An 18 g toy quadcopter stands on four of these, one under each motor, and may fall 1 m onto a hard floor, which puts about 37 N on each. Measured up from the ground, the plastic floor that holds the part has its lower bearing face at 2.55 mm, in a 3.3 mm dish, and its upper face at 3.1 mm; the hole between them is 2.3 mm across and funnelled at the top, and above it is a round space of 5 mm with the motor's underside at 3.7 mm. The part goes in from above before the motor does, must stay in without glue, and is needed 400,000 times a year.

It must cushion a fall and hold itself in a hole, so it is one soft piece of compression-moulded silicone, round throughout.

The stem is 2.6 mm across and reaches the ground with a 0.7 mm rounded end. A shoulder, 0.15 mm wide all round, bears under the plastic floor and should pass most of the landing load into it, which a drop test must show. The neck matches the hole at 2.3 mm and the floor's 0.55 mm thickness, so nothing rattles.

On top, a flange of 4.4 x 0.5 mm stops the foot from falling out. Its upper face is at 3.6 mm, 0.1 mm short of the motor, so the motor is loaded only after the floor has begun to take the blow.

The stem has no tail to pull on and is pushed through with a flat punch. That is why the neck is nearly as thick as the stem: it squeezes through instead of mushrooming above the hole.

The part in build123d (millimetres):

```python
"""Foot. A push-in bumper: its shoulder bears under the pod's floor, and its flange lies on top, clear of the motor."""

from build123d import *

POD_Z = 2.4
FLOOR_TOP = POD_Z + 0.7
DISH_DEPTH = 0.15
FOOT_D, FOOT_END = 2.6, 0.7
FOOT_NECK, FOOT_FLANGE_D, FOOT_FLANGE_T = 2.3, 4.4, 0.5


def turned(points, span=360, round_off=()):
    """A profile of (radius, height) turned about z, over a span centred on +x; round_off: (corner number, radius)."""
    with BuildPart() as part:
        with BuildSketch(Plane.XZ.rotated((0, 0, -span / 2))) as profile:
            Polygon(*points, align=None)
            for corner, radius in round_off:
                fillet(profile.vertices().sort_by_distance((*points[corner], 0))[0], radius)
        revolve(axis=Axis.Z, revolution_arc=span)
    return part.part


shoulder, top = POD_Z + DISH_DEPTH, FLOOR_TOP + FOOT_FLANGE_T
with BuildPart() as foot:
    add(turned([(0, 0), (FOOT_D / 2 - 0.05, 0), (FOOT_D / 2, shoulder), (FOOT_NECK / 2, shoulder), (FOOT_NECK / 2, FLOOR_TOP), (FOOT_FLANGE_D / 2, FLOOR_TOP), (FOOT_FLANGE_D / 2, top), (0, top)],
               round_off=[(1, FOOT_END), (6, 0.2)]))

result = foot.part
```
